On a hand micrometer, the engraved scale sleeve has to stay where it is put, yet turn when the user trims the zero with a spanner. This part supplies the friction: at least 0.15 N m between the sleeve's 12 mm bore and the fixed barrel inside it. It lies in a round-ended pocket in the barrel, 18.4 mm long and 4 mm wide, whose flat floor is 4.8 mm from the barrel's axis. The sleeve slides over it endways at assembly. Surfaces are lightly oiled, with a friction of about 0.15, and 3,000 are needed a year.

Between the pocket's floor and the sleeve there is little more than 1 mm, too low for a coil, so I use a bowed leaf of spring steel strip. It is 16 x 3.5 x 0.8 mm, cut flat and bent once at a 4 mm radius. The ends stand on the floor and the crown presses the sleeve.

Seated, the bow is only 0.14 mm. The leaf is bent 4 degrees further when free, which is about 0.28 mm of extra rise. Its stiffness is 48EI/L³ = 360 N/mm, so it presses with 100 N. Friction acts at the crown and on the opposite side of the barrel: 2 x 0.15 x 100 N x 6 mm = 0.18 N m.

Bending stress is about 1,070 MPa, which calls for hard strip. The square corners just clear the pocket's round ends.

CAD program (FreeCAD, mm):

```python
"""Sleeve spring. A bowed leaf: its ends stand on the pocket's floor, and its crown presses the sleeve."""

from math import atan2, cos, sin, sqrt
import FreeCAD as App
import Part
from FreeCAD import Vector

BARREL_D = 12
LEAF_L = 16
LEAF_W = 3.5
LEAF_T = 0.8
LEAF_R = 4
POCKET_DEPTH = 1.2
POCKET_FLOOR = BARREL_D / 2 - POCKET_DEPTH
LEAF_RISE = sqrt(BARREL_D**2 - LEAF_W**2) / 2 - POCKET_FLOOR - LEAF_T

slope = atan2(LEAF_RISE, LEAF_L / 2)
s, c = sin(slope), cos(slope)
bend_z = LEAF_RISE - LEAF_R / c  # centre of the crown's bend
top_r = LEAF_R + LEAF_T

y = -LEAF_W / 2
p1 = Vector(-LEAF_L / 2, y, 0)
p2 = Vector(-LEAF_R * s, y, bend_z + LEAF_R * c)
p3 = Vector(LEAF_R * s, y, bend_z + LEAF_R * c)
p4 = Vector(LEAF_L / 2, y, 0)
p5 = Vector(LEAF_L / 2 + LEAF_T * s, y, LEAF_T * c)
p6 = Vector(top_r * s, y, bend_z + top_r * c)
p7 = Vector(-top_r * s, y, bend_z + top_r * c)
p8 = Vector(-LEAF_L / 2 - LEAF_T * s, y, LEAF_T * c)

profile = Part.Wire([
    Part.LineSegment(p1, p2).toShape(),
    Part.Arc(p2, Vector(0, y, bend_z + LEAF_R), p3).toShape(),
    Part.LineSegment(p3, p4).toShape(),
    Part.LineSegment(p4, p5).toShape(),
    Part.LineSegment(p5, p6).toShape(),
    Part.Arc(p6, Vector(0, y, bend_z + top_r), p7).toShape(),
    Part.LineSegment(p7, p8).toShape(),
    Part.LineSegment(p8, p1).toShape(),
])

result = Part.Face(profile).extrude(Vector(0, LEAF_W, 0))
Part.show(result)
```
